Design the end stop of a small linear axis. There are two per axis, one at each end, so 400 a year; one shape for both ends is wanted.

Take the beam's front face and the rail's centre line as datum. The beam has slots with M6 nuts 15 above and below the rail. The rail is 15 wide and stands 15 proud. The carriage's front face is 31 out, and a tool plate on it must pass over the stop.

The carriage's ends carry soft plugs 27 above and below the centre, 13 out, sunk 1.5. They must meet bought buffers, 10 x 15 with an M4 x 10 stud, when the carriage is still 8 from the stop. Then metal may meet metal. A grease nipple, 5 across, sits 19 out on the centre line, only 0.15 behind the carriage's end.

A blow is about 7 J, with an estimated peak of 2.2 kN. The stop's position must be adjustable.

The blow arrives 13 in front of the beam and tries to tip the bracket: 2,200 N x 13 mm = 29 N m. The foot is 16 thick with its screws in the middle, so they hold at a lever of 8. That is 3.6 kN, or 1.8 kN for each of two M6.

It is profiled from 6061 plate, 70 high and 26 deep. Low screw heads, 4 high, then end 30 out, 1 behind the carriage's face. The foot bears only within 20 of the centre, close to the screws. A notch of 17 x 17.5 straddles the rail.

Buffers sit in bores 5.5 deep, so 9.5 stands out; less the plug's 1.5, contact comes at 8. Using both keeps the blow even on the two screws. The bores are cut in both faces, and the studs thread into the 5 mm web between them.

A relief 2.5 deep in the striking face keeps the nipple from being hit. The bracket is held by friction, so a harder blow can shift it.

The model, in CadQuery:

```python
"""Stop bracket. Its striking face looks along +x."""

import cadquery as cq

CLEAR = {4: 4.5, 5: 5.5, 6: 6.6}
SMALL_LEAD = 0.3  # lead-in of the buffers' bores
SIDES = (-1, 1)
SLOT_Z = 15
SEAT_DEPTH = 1
BLOCK_H = 24
NIPPLE_H = 20
CARRIAGE_L = 103
CARRIAGE_PLATE = 8
STRIKE_Y = 18
STRIKE_Z = 27
PLUG_SUNK = 1.5
STOP_T, STOP_H, STOP_D, STOP_FLAT, STOP_TOP, STOP_R = 16, 70, 26, 23, 16, 6
STOP_SEAT, STOP_RELIEF, STOP_NOTCH_W, STOP_NOTCH_D = 20, 4, 17, 17.5
STOP_BORE, STOP_HOLE_D, STOP_HOLE_Y, STOP_HOLE_Z = 11, 3, -22, 21.5
NIPPLE_ROOM_D, NIPPLE_ROOM = 8, 2.5  # in the striking face, so that the carriage meets it and not the grease nipple
STOP_FACES = (-618, -99)
STROKE, OVERRUN = 390, 5
BUFFER_L = 15
CARRIAGE_Y = SEAT_DEPTH - BLOCK_H - CARRIAGE_PLATE
BUFFER_Y = CARRIAGE_Y + STRIKE_Y
BUFFER_REACH = (STOP_FACES[1] - STOP_FACES[0] - CARRIAGE_L - STROKE) / 2 - OVERRUN
STOP_SINK = BUFFER_L - BUFFER_REACH - PLUG_SUNK

STOP_HALF = [(0, STOP_SEAT), (-STOP_RELIEF, STOP_SEAT), (-STOP_RELIEF, STOP_H / 2), (-STOP_TOP, STOP_H / 2), (-STOP_D, STOP_FLAT)]
STOP_OUTLINE = STOP_HALF + [(y, -z) for y, z in reversed(STOP_HALF)]
NIPPLE_PLACE = (STOP_T / 2, SEAT_DEPTH - NIPPLE_H, 0)
BUFFER_PLACES = [(BUFFER_Y, k * STRIKE_Z) for k in SIDES]

stop = (
    cq.Workplane("YZ")
    .polyline(STOP_OUTLINE)
    .close()
    .extrude(STOP_T / 2, both=True)
    .edges("|X")
    .filter(lambda e: e.Center().y < 1 - STOP_TOP)
    .fillet(STOP_R)
)

# buffer seats, sunk from both faces
for side in SIDES:
    stop = stop.cut(
        cq.Workplane("YZ", origin=(side * STOP_T / 2, 0, 0))
        .pushPoints(BUFFER_PLACES)
        .circle(STOP_BORE / 2)
        .extrude(-side * STOP_SINK)
    )
stop = (
    stop.faces("<X or >X")
    .edges("%CIRCLE")
    .filter(lambda e: abs(e.radius() - STOP_BORE / 2) < 1e-4)
    .chamfer(SMALL_LEAD)
)

# holes through the thickness
stop = stop.cut(
    cq.Workplane("YZ").pushPoints(BUFFER_PLACES).circle(4 / 2).extrude(STOP_T, both=True)
)
stop = stop.cut(
    cq.Workplane("YZ")
    .pushPoints([(STOP_HOLE_Y, k * STOP_HOLE_Z) for k in SIDES])
    .circle(STOP_HOLE_D / 2)
    .extrude(STOP_T, both=True)
)

# notch, room for the nipple and screw holes
stop = stop.cut(
    cq.Workplane("XY")
    .box(STOP_T, STOP_NOTCH_D, STOP_NOTCH_W)
    .translate((0, -STOP_NOTCH_D / 2, 0))
)
stop = stop.cut(
    cq.Workplane("YZ", origin=NIPPLE_PLACE).circle(NIPPLE_ROOM_D / 2).extrude(-NIPPLE_ROOM)
)
stop = stop.cut(
    cq.Workplane("XZ")
    .pushPoints([(0, k * SLOT_Z) for k in SIDES])
    .circle(CLEAR[6] / 2)
    .extrude(STOP_D)
)

result = stop
```
